A pump and a flowmeter hang under a drone's plastic spray tank; this part carries both. Positions are from the pump's middle, in mm.
- The tank has four M4 inserts at x = ±42.5, y = ±28. Their 12 mm flanges stand 1.5 mm below the tank's skin. Mouldings vary by 1%.
- The screws there have 12 mm washers.
- The pump, 0.39 kg, has clearance holes for M4 at x = ±33, y = ±20.
- The flowmeter, 0.05 kg, has clearance holes for M3 at (-79, 38) and (-53, -2).
- Pump and meter must come off from below, with the part left on the tank.
- The tank's outlet fitting begins at y = 70.
- Expect vibration and leaking pesticide.
- Low mass matters. 300 are needed a year.

Only 1.5 mm is free above this part, too little for nuts, so pump and meter screw into threads in the plate itself. That sets its thickness: 4 mm gives an M4 screw almost six turns. 6061 holds the threads and resists corrosion once anodised.

The outline, 133 x 79 mm, reaches out to the meter on one side and stays well short of the outlet fitting. It is laser cut, which suits a flat part at 300 a year, and the holes are then drilled and tapped in a jig.

The four holes for the tank's screws are 7 mm wide. An M4 screw can move 1.5 mm in them, more than the moulding's spread, and the 12 mm washers still cover them.

Two windows, of 54 x 63 and 20 x 56 mm, take out about 48 g where no screw needs metal.

The model, in CadQuery:

```python
"""Pump plate."""

import cadquery as cq

FLOAT_D = 7
PUMP_PLATE = (133, 79)
PUMP_PLATE_AT = (-17.5, 4.5)
PUMP_PLATE_T = 4
PUMP_PLATE_SCREWS = (85, 56)
PUMP_FEET = (66, 40)
METER_AT, METER_SCREWS = (-66, 18), ((-13, 20), (13, -20))  # the meter from the pump's middle, its screws from its own


def corners(size, x=0, y=0):
    return [(x + a * size[0] / 2, y + b * size[1] / 2) for a, b in ((1, 1), (-1, 1), (-1, -1), (1, -1))]


def pad(size, radius, at, height):
    """A rounded rectangle, extruded along z."""
    return (
        cq.Workplane("XY")
        .box(*size, height, centered=(True, True, False))
        .edges("|Z")
        .fillet(radius)
        .translate(at)
    )


METER_HOLES = [(METER_AT[0] + x, METER_AT[1] + y) for x, y in METER_SCREWS]

plate = (
    pad(PUMP_PLATE, 6, (*PUMP_PLATE_AT, 0), PUMP_PLATE_T)
    .cut(pad((54, 63), 6, (0, PUMP_PLATE_AT[1], 0), PUMP_PLATE_T))
    .cut(pad((20, 56), 6, (METER_AT[0] - 3, 0, 0), PUMP_PLATE_T))
    .faces(">Z")
    .workplane(origin=(0, 0, 0))
    .tag("top")
    .pushPoints(corners(PUMP_PLATE_SCREWS))
    .hole(FLOAT_D)
    .workplaneFromTagged("top")
    .pushPoints(corners(PUMP_FEET))
    .hole(4)
    .workplaneFromTagged("top")
    .pushPoints(METER_HOLES)
    .hole(3)
)

result = plate
```
